Design a gear that serves in two places of a robot's lift: on the motor's output, driving a 20-tooth gear at 18 mm centres, and on an idler shaft, driving a 36-tooth gear at 27 mm. Both mates have module 1.125, a 20 degree pressure angle and a profile shift of -0.3; both shafts are 5.4 mm round with flats at 3.7 mm, and the gear itself must run in a plain bearing of 8.7 mm diameter beside it, at least 4.6 mm deep. From the bearing's face there is 6.0 mm of room along the shaft for the teeth, the worst torque is 0.067 N m at 54 rpm on the idler shaft and 0.048 N m at 90 rpm on the motor, and 2,000 gears are needed a year for dry indoor use, slid into mesh by pupils.

The centre distances leave 12 teeth. At 20 degrees a 12-tooth gear is undercut unless it is shifted by about 1 - 12 x sin² 20/2 = 0.30, so it takes +0.3, matching its mates.

The teeth are 5.6 mm wide, with 0.2 mm free at each side. The torque puts 67/6.75 = 10 N on a tooth, some 6 MPa at its root, which solid PETG carries easily. A gear this small gains little from a mould, so it is printed with its teeth on the bed and the hub upward; tooth bending then runs within the layers.

The hub, 8.4 mm across and 4.6 mm long, is the journal, so no bush is needed. Its bore has 0.2 mm of slip on the flats: they drive the gear while the bearing centres it. The tooth tips are chamfered 0.6 mm to find the mesh.

CAD program (CadQuery, mm):

```python
"""Small gear."""

from math import acos, cos, pi, radians, sin, sqrt, tan
import cadquery as cq

GRID = 9
THIN = 3  # plates and collars
LEAD_IN = 0.3
SHAFT_D, SHAFT_FLAT = 5.4, 3.7
SLIP = 0.2  # of hubs on a shaft: its flats drive them, their neighbours keep them in place
PLAY = 0.2  # between faces that slide
COLLAR_D = 8.4  # of collars and of the gears' hubs
MODULE, PRESSURE, BACKLASH = 1.125, 20, 0.2
SHIFT = 0.3  # profile shift: plus on the small gears, minus on their mates, so that no tip digs into a flank
GEAR_W, TOOTH_LEAD = GRID - THIN - 2 * PLAY, 0.6  # width of the teeth, which with a 3 mm collar and the play at both sides fill one grid step, and the chamfer of their tips
JOURNAL_L = 4.6
SMALL = 12


def shaft_section(grow=0.0, z=0.0):
    """Round with two flats; the flats face y."""
    r, y = (SHAFT_D + grow) / 2, (SHAFT_FLAT + grow) / 2
    x = sqrt(r**2 - y**2)
    return (
        cq.Sketch()
        .segment((-x, -y), (x, -y))
        .arc((x, -y), (r, 0), (x, y))
        .segment((x, y), (-x, y))
        .arc((-x, y), (-r, 0), (-x, -y))
        .assemble()
        .moved(cq.Location(cq.Vector(0, 0, z)))
    )


def keyed_bore(length, grow=SLIP):
    """The bore of a hub, from z = 0, with a lead-in at each mouth."""
    wide = grow + 2 * LEAD_IN
    bottom = cq.Workplane().placeSketch(shaft_section(wide), shaft_section(grow, LEAD_IN)).loft(ruled=True)
    top = cq.Workplane().placeSketch(shaft_section(grow, length - LEAD_IN), shaft_section(wide, length)).loft(ruled=True)
    return cq.Workplane().placeSketch(shaft_section(grow)).extrude(length).union(bottom).union(top)


def gear_outline(teeth, module=MODULE, backlash=BACKLASH, shift=0.0):
    """Involute teeth, the first on the x axis."""
    pitch = module * teeth / 2
    base, tip, root = pitch * cos(radians(PRESSURE)), pitch + (1 + shift) * module, pitch - (1.25 - shift) * module
    roll = lambda r: tan(acos(min(base / r, 1))) - acos(min(base / r, 1))
    half = lambda r: ((pi + 4 * shift * tan(radians(PRESSURE))) * module - backlash) / 4 / pitch + roll(pitch) - roll(r)
    at = lambda r, angle: (r * cos(angle), r * sin(angle))
    step = 2 * pi / teeth
    middle = (base + tip) / 2
    outline = cq.Workplane().moveTo(*at(root, -half(base)))
    for k in range(teeth):
        a = k * step
        outline = (
            outline.lineTo(*at(base, a - half(base)))
            .threePointArc(at(middle, a - half(middle)), at(tip, a - half(tip)))
            .threePointArc(at(tip, a), at(tip, a + half(tip)))
            .threePointArc(at(middle, a + half(middle)), at(base, a + half(base)))
            .lineTo(*at(root, a + half(base)))
            .threePointArc(at(root, a + step / 2), at(root, a + step - half(base)))
        )
    return outline.close()


teeth = SMALL
shift = SHIFT
hub = JOURNAL_L
width = GEAR_W

blank = (
    cq.Workplane()
    .circle(MODULE * (teeth / 2 + 1 + shift) + PLAY)
    .extrude(width)
    .edges("%CIRCLE")
    .chamfer(TOOTH_LEAD + PLAY)
)
collar = cq.Workplane().circle(COLLAR_D / 2).extrude(width + hub).faces(">Z").edges().chamfer(LEAD_IN)

result = (
    gear_outline(teeth, shift=shift)
    .extrude(width)
    .intersect(blank)
    .union(collar)
    .cut(keyed_bore(width + hub))
)
```
